We need a holder for the bronze nut of a fruit press's screw, 10,000 a year. It hangs under a pressed steel yoke and must pass the screw's upward thrust into it: 4.5 kN normally, 11 kN at worst, with up to 17 N m of torque.

Take the yoke's underside as datum, and measure downwards on the screw's axis.
- Yoke: 3 mm thick, a 20 mm hole, flat underneath to 24 mm radius.
- Nut: 22 mm outside plus 0.05 mm interference, 22 mm long, pressed in from below. Its lower face must end at 24.5 mm and stay proud, as it is the screw's upper stop.
- Screw: 16 mm, passing right through.
- Brace: a 2 mm plate with a 28.3 mm hole, put on from below. Its top face must lie at 16.5 mm.

The yoke and brace are stainless sheet. Juice and washing water reach it.

Thrust should pass through faces rather than welds. The sleeve therefore has a 39 mm flange that bears up against the yoke over about 880 mm², only 5 MPa at 4.5 kN. The welds keep it in place and take the torque.

A 19.8 mm spigot, as long as the yoke is thick, centres it in the hole. The 22 mm bore is 19.5 mm deep and ends at a shoulder, against which the nut pushes; 2.5 mm of nut stays proud. Above the shoulder a 16.8 mm bore clears the screw.

Outside, the body steps from 31 to 28 mm at 16.5 mm below the yoke. The brace slides over the smaller part and stops at the step, so no jig has to set its height. The wall round the nut is at least 3 mm.

All of this is round, so it is turned from 304 bar, which welds to its stainless neighbours. The bore's mouth is chamfered to start the nut.

CAD program (CadQuery, mm):

```python
"""Nut sleeve. The flange bears up against the yoke, the spigot centres it, and the step sets the brace's height.
Z runs upwards from the sleeve's lower end; the yoke's underside, the brief's datum, lies at z = 22."""

import cadquery as cq

CROWN_H = 19
YOKE_T = 3
BRACE_T = 2
BRACE_AT = -2.5
NUT_D, NUT_OUT, SLEEVE_D = 22, 2.5, 28
NUT_L = 22
SLEEVE_L, SLEEVE_BORE, SLEEVE_STEP_D, SLEEVE_FLANGE_D, SLEEVE_FLANGE_T, SLEEVE_SPIGOT_D = 22, 16.8, 31, 39, 3, 19.8
CHAMFER = 0.5

top = cq.Workplane("XY", origin=(0, 0, SLEEVE_L))
step = top.circle(SLEEVE_STEP_D / 2).extrude(-(CROWN_H - YOKE_T - BRACE_AT - BRACE_T))
flange = top.circle(SLEEVE_FLANGE_D / 2).extrude(-SLEEVE_FLANGE_T)
spigot = top.circle(SLEEVE_SPIGOT_D / 2).extrude(YOKE_T)

sleeve = (
    cq.Workplane("XY")
    .circle(SLEEVE_D / 2)
    .extrude(SLEEVE_L)
    .union(step)
    .union(flange)
    .union(spigot)
    # The outer edges of the two end faces.
    .faces("<Z or >Z")
    .edges()
    .chamfer(CHAMFER)
    .faces(">Z")
    .workplane()
    .hole(SLEEVE_BORE)
    .faces("<Z")
    .workplane()
    .cskHole(NUT_D, NUT_D + 2 * CHAMFER, 90, NUT_L - NUT_OUT)
)

result = sleeve
```
